- Houses a mower's front camera and vision computer, sealed, and sheds their 3.5 W at up to 50 °C.
- Datum: ground under the rear axle; x forward, z up, mm.
- Chassis: seats at z 247 with 3.9 screws at (435,±51.5); posts at (371,±40) with 3.8 pegs, 2.5 high; cable bush, 12 mm, at (400,0). Chassis top at z 232 back from x 452.
- Cover above: 2 mm gasket on z 260, working at 1.3; 2.9 screws at x 371, 436, 495, y ±40.
- Computer board: underside z 254.5, screws (382,±22), (438,±22); its chip and thermal pad, 20 × 22 at (421,0), reach down to the tray's floor at z 249.5. Lamp board: (458,±22).
- Camera: foot z 221.5, screws (483,±21); looks 6° downward through glass 50 × 28 × 2, centred at z 230.5. Lamp lens 46.7 × 7.7 at z 252. Daylight sensor's light pipe, 3 mm, at y 26.5, z 246.
- The shell's opening, 114 wide at z 217 and 136 at z 229, shifts 10 any way.
- 6,000 a year.

A sealed box can lose heat only through its walls, so the case is aluminium. Die casting in A380 gives the 2.5 mm walls, bosses and fins in one shot at this volume.

The shape is a tray 90 mm wide for the boards, with a narrower head, 68 mm, hanging under its front for the camera. The head drops in front of the chassis, down to z 212. Under the tray ten fins stand 6 mm deep. Underside and fins make about 0.018 m²; at 8 W/m²K, 3.5 W warms them by some 24 K, to be tested.

The face leans 6° so that the glass lies square to the camera's view. One slide forms its bezel, window seat and lamp slot. They are drawn level, so their walls have 9° of draft from the face.

Small pads round the cover's screws stand 1.3 mm over the rim and set the gasket. Two gusseted ears take the chassis screws, and two holes drop over the pegs.

The model, in CadQuery:

```python
"""Camera case."""

import math
import cadquery as cq

SMALL_BOSS_D = 6.5
SMALL_PILOT_D = 2.3
CLEAR_D = 4.5
GASKET_GAP = 1.3
CAMERA_X, CAMERA_TAIL_X, CAMERA_W, CAMERA_CORNER, CAMERA_WALL = 516, 366, 90, (15, 13), 2.5
CAMERA_Z, CAMERA_TAIL_Z, CAMERA_FOOT_Z, CAMERA_LEAN, CAMERA_DRAFT = 260, 247, 212, 6, 1.5  # its face looks down at the lawn
CAMERA_HEAD_X, CAMERA_HEAD_W, CAMERA_FINS, CAMERA_FIN_Z = (466, 475), 68, range(378, 460, 9), 241  # the head's back, at the top and at the foot
CAMERA_EAR, CAMERA_EAR_T, CAMERA_SCREW, CAMERA_CABLE_X = [(410, -41, 1), (425, -57.5, 3), (443, -57.5, 3), (448, -41, 1)], 4.8, (435, -51.5), 400
COVER_SCREWS = [(x, -40) for x in (371, 436, 495)]
COVER_LOBE_R = 5
COVER_PAD_D = 5.2
CAMERA_DOWEL_D = 4.6
WINDOW, WINDOW_Z, LAMP, LAMP_Z = (50, 28, 2), 230.5, (46, 7), 252
BEZEL, BEZEL_Z, LAMP_RECESS = (56, 45, 1.5), 236.2, (51, 10.6, 0.8)
DAYLIGHT_AT, DAYLIGHT_D = (26.5, 246.3), 3
CAMERA_DIMPLE = (498, 229, 14)
IMAGER_X = 489
CAMERA_BOSS_Z = 254.5
VISION_SCREW_XS = (382, 438)
LAMP_BOARD_X = 458


def tan(degrees):
    return math.tan(math.radians(degrees))


def both(points):
    """Places on the right side, followed by the same on the left."""
    return [*points, *((p[0], -p[1], *p[2:]) for p in reversed(points))]


def oblong(length, width, radius, x=0, y=0):
    return [(x + i * length / 2, y + j * width / 2, radius) for i, j in ((-1, -1), (1, -1), (1, 1), (-1, 1))]


def hand(corners):
    """1 if the corners run counterclockwise, else -1."""
    return 1 if sum(a[0] * b[1] - a[1] * b[0] for a, b in zip(corners, [*corners[1:], corners[0]])) > 0 else -1


def outline(corners, z=0):
    """A level wire through the corners (u, v, radius)."""
    corners = corners[::hand(corners)]
    spots, runs = [cq.Vector(c[0], c[1], 0) for c in corners], []
    for k, (_, _, radius) in enumerate(corners):
        here = spots[k]
        if radius <= 0:
            runs.append([here])
            continue
        back, on = (spots[k - 1] - here).normalized(), (spots[(k + 1) % len(spots)] - here).normalized()
        half = back.getAngle(on) / 2
        reach = radius / math.tan(half)
        runs.append([here + back * reach, here + (back + on).normalized() * (radius / math.sin(half) - radius), here + on * reach])
    path = cq.Workplane("XY", origin=(0, 0, z)).moveTo(runs[0][0].x, runs[0][0].y)
    for run, following in zip(runs, runs[1:] + runs[:1]):
        if len(run) == 3:
            path = path.threePointArc((run[1].x, run[1].y), (run[2].x, run[2].y))
        if (run[-1] - following[0]).Length > 1e-6:
            path = path.lineTo(following[0].x, following[0].y)
    return path.wire()


def inset(corners, by):
    """The same outline, moved inward."""
    spots = [cq.Vector(c[0], c[1], 0) for c in corners]
    way, moved = hand(corners), []
    for k, (_, _, radius) in enumerate(corners):
        a, b = (spots[k] - spots[k - 1]).normalized(), (spots[(k + 1) % len(spots)] - spots[k]).normalized()
        spot = spots[k] + cq.Vector(0, 0, way).cross(a + b) * (by / (1 + a.dot(b)))
        moved.append((spot.x, spot.y, radius and max(radius - by * math.copysign(1, way * a.cross(b).z), 0.8)))
    return moved


def tapered(corners, z0, z1, draft):
    """A drafted prism that has this outline at z0 and narrows toward z1."""
    flip = 1 if z1 > z0 else -1
    body = outline([(x, flip * y, radius) for x, y, radius in corners]).extrude(abs(z1 - z0), taper=draft)
    if flip < 0:
        body = body.rotate((0, 0, 0), (1, 0, 0), 180)
    return body.translate((0, 0, z0))


def pegs(places, d, z0, z1, draft):
    """Drafted round bosses or core pins from their root at z0 to their tip at z1, where they are d across."""
    height = abs(z1 - z0)
    return cq.Workplane("XY").newObject([
        cq.Solid.makeCone(d / 2 + height * tan(draft), d / 2, height, cq.Vector(x, y, z0), cq.Vector(0, 0, (z1 - z0) / height))
        for x, y in places
    ])


def slab(length, width, x, y, z0, z1):
    return cq.Workplane("XY", origin=(x, y, z0)).box(length, width, z1 - z0, centered=(True, True, False))


def lofted(*sections):
    """A body through two level outlines, each given as (corners, z)."""
    return cq.Workplane(obj=cq.Solid.makeLoft([outline(corners, z).val() for corners, z in sections], True))


# its y is the height
FACE = cq.Plane(
    (CAMERA_X - CAMERA_Z * math.sin(math.radians(CAMERA_LEAN)), 0, CAMERA_Z - CAMERA_Z * math.cos(math.radians(CAMERA_LEAN))),
    (0, 1, 0),
    (math.cos(math.radians(CAMERA_LEAN)), 0, -math.sin(math.radians(CAMERA_LEAN))),
)
FACE_DRAFT = CAMERA_LEAN + 3  # what is sunk in the face is drawn level
DAYLIGHT = cq.Plane(FACE.toWorldCoords((*DAYLIGHT_AT, BEZEL[2] + 0.6)), (0, 1, 0), (1, 0, 0))
COVER_SEAT_Z, CAMERA_CORNER_X = CAMERA_Z + GASKET_GAP, CAMERA_X - CAMERA_CORNER[0]
CAMERA_PLAN = both([(CAMERA_TAIL_X, -CAMERA_W / 2, 5), (CAMERA_CORNER_X, -CAMERA_W / 2, 5), (CAMERA_X, CAMERA_CORNER[1] - CAMERA_W / 2, 5)])
VISION_SCREWS, LAMP_SCREWS = both([(x, -22) for x in VISION_SCREW_XS]), both([(LAMP_BOARD_X, -22)])


def camera_bays():
    """The inside of the camera's rim, which passes round the cover's screws."""
    (tail, side, _), _, front = inset(CAMERA_PLAN, CAMERA_WALL)[:3]
    lobes = [corner for x, y in COVER_SCREWS for corner in ((x - COVER_LOBE_R, side, 2), (x - COVER_LOBE_R, y + COVER_LOBE_R, 4.5), (x + COVER_LOBE_R, y + COVER_LOBE_R, 4.5), (x + COVER_LOBE_R, side, 1.2))]
    return both([(tail, lobes[1][1], 2), *lobes[2:], front])


def camera_shape(plan, wall):
    """A wide tray with the head under its front end: the case's outside, or with a wall its room."""
    def section(z):
        drawn = (CAMERA_Z - z) * tan(CAMERA_DRAFT)
        return inset([(x - ((CAMERA_Z - z) * tan(CAMERA_LEAN) - drawn) * (x >= CAMERA_CORNER_X), y, radius) for x, y, radius in plan], drawn), z

    def neck(x, z):
        half = CAMERA_HEAD_W / 2 - wall - (CAMERA_TAIL_Z - z) * tan(CAMERA_DRAFT)
        return both([(x + wall, -half, 7 - wall), (CAMERA_X + 12, -half, 7 - wall)]), z

    top = CAMERA_TAIL_Z + wall
    head = lofted(neck(CAMERA_HEAD_X[0], top), neck(CAMERA_HEAD_X[1], CAMERA_FOOT_Z + wall))
    head = head.faces("<Z").edges().fillet(5.5 - wall)
    # a cove where the head meets the tray
    meeting = cq.selectors.BoxSelector(
        (CAMERA_HEAD_X[0] - 1, -CAMERA_HEAD_W / 2 - 1, top - 0.1),
        (CAMERA_X + 13, CAMERA_HEAD_W / 2 + 1, top + 0.1),
    )
    return (
        slab(400, 120, CAMERA_HEAD_X[0], 0, top, CAMERA_Z + 1)
        .union(head)
        .edges(meeting)
        .fillet(3.5 + wall)
        .intersect(lofted(section(CAMERA_Z), section(CAMERA_FOOT_Z - 1)))
    )


def camera_ear(side):
    """A floor between two gussets that rise to the rim."""
    plan, edge, floor = [(x, side * y, radius) for x, y, radius in CAMERA_EAR], -CAMERA_W / 2, CAMERA_TAIL_Z + CAMERA_EAR_T
    reach, wall = edge - CAMERA_EAR[1][1], slab(60, 20, CAMERA_SCREW[0], side * (edge + 10.8), CAMERA_TAIL_Z - 1, CAMERA_Z + 1)

    def beyond(normal):
        """All that lies on this side of a plane through the rim's edge."""
        return cq.Workplane(cq.Plane((CAMERA_SCREW[0], side * edge, CAMERA_Z), (1, 0, 0), normal)).rect(200, 200).extrude(100)

    ear = tapered(inset(plan, -0.4), CAMERA_Z, CAMERA_TAIL_Z, 2).cut(beyond((0, -side * (CAMERA_Z - floor), reach - 2.4)))
    sunk = tapered(inset(plan, 2.2), CAMERA_Z, floor, 3).intersect(beyond((0, -side, tan(3))))
    return ear.cut(wall).cut(sunk)


def camera_case_body():
    floor = CAMERA_FOOT_Z + CAMERA_WALL
    imager_screws = [(IMAGER_X - 6, y) for y in (-21, 21)]
    board_screws, cover_screws = VISION_SCREWS + LAMP_SCREWS, both(COVER_SCREWS)
    body = camera_shape(CAMERA_PLAN, 0).union(camera_ear(1)).union(camera_ear(-1))
    # cooling fins
    for x in CAMERA_FINS:
        for y0, y1 in [(-39.5, 39.5)] if abs(x - CAMERA_CABLE_X) > 12 else [(-39.5, -12), (12, 39.5)]:
            body = body.union(tapered(oblong(2.6, y1 - y0, 0, x, (y0 + y1) / 2), CAMERA_TAIL_Z + 1, CAMERA_FIN_Z, 3))
    return (
        body.cut(camera_shape(camera_bays(), CAMERA_WALL))
        .union(pegs(cover_screws, COVER_PAD_D - 0.2, CAMERA_Z, COVER_SEAT_Z, 4))  # the cover lands on these pads
        .union(pegs(board_screws, SMALL_BOSS_D, CAMERA_TAIL_Z + 1, CAMERA_BOSS_Z, 3))
        .union(pegs(imager_screws, SMALL_BOSS_D, floor - 1, floor + 7, 3))
        .cut(pegs(cover_screws, SMALL_PILOT_D + 0.1, COVER_SEAT_Z, COVER_SEAT_Z - 7.8, 1.5))
        .cut(pegs(cover_screws, CAMERA_DOWEL_D - 0.5, CAMERA_TAIL_Z - 1, CAMERA_TAIL_Z + 4, 3))
        .cut(pegs(board_screws, SMALL_PILOT_D + 0.1, CAMERA_BOSS_Z, CAMERA_TAIL_Z + 1.6, 1.5))
        .cut(pegs(imager_screws, SMALL_PILOT_D + 0.1, floor + 7, floor, 1.5))
        .cut(pegs(both([CAMERA_SCREW]), CLEAR_D, CAMERA_TAIL_Z + CAMERA_EAR_T, CAMERA_TAIL_Z, 4))
        .cut(pegs([(CAMERA_CABLE_X, 0)], 12, CAMERA_TAIL_Z + CAMERA_WALL, CAMERA_TAIL_Z, 4))
    )


def on_plane(plane, body):
    """The body, moved from the origin's frame to the plane's."""
    return body.val().moved(plane.location)


def camera_windows():
    """The seat of the glass, the opening behind it, the lamp's recess and slot, and the hole for the daylight sensor's pipe."""
    def sunk(size, radius, z, top, floor):
        return on_plane(FACE, tapered(oblong(*size, radius, 0, z), top, floor, FACE_DRAFT))

    lamp_seat = BEZEL[2] - LAMP_RECESS[2]
    return [
        sunk((WINDOW[0] + 1.2, WINDOW[1] + 1.2), 3.6, WINDOW_Z, BEZEL[2], -0.8),
        sunk((WINDOW[0] - 5, WINDOW[1] - 5), 2.5, WINDOW_Z, -0.8, -4),
        sunk(LAMP_RECESS[:2], 4.5, LAMP_Z, BEZEL[2], lamp_seat),
        sunk((LAMP[0] + 0.9, LAMP[1] + 0.9), 3.6, LAMP_Z, lamp_seat, -4),
        on_plane(DAYLIGHT, pegs([(0, 0)], DAYLIGHT_D + 0.1, 0, -7, 1.5)),
    ]


def camera_dimple():
    """The round recess in the head's right side."""
    x, z, d = CAMERA_DIMPLE
    side = cq.Plane((x, (CAMERA_TAIL_Z - z) * tan(CAMERA_DRAFT) - CAMERA_HEAD_W / 2, z), (1, 0, 0), (0, -1, 0))
    return [on_plane(side, pegs([(0, 0)], d, 45, -0.5, 2)), on_plane(side, pegs([(0, 0)], 4, 0, -1.3, 10))]


case = (
    camera_case_body()
    .union(on_plane(FACE, tapered(oblong(*BEZEL[:2], 5.5, 0, BEZEL_Z), 0, BEZEL[2], FACE_DRAFT)))
    .union(on_plane(DAYLIGHT, pegs([(0, 0)], DAYLIGHT_D + 2.6, -3, 0, 4)))
)
for hollow in [*camera_windows(), *camera_dimple()]:
    case = case.cut(hollow)

result = case
```
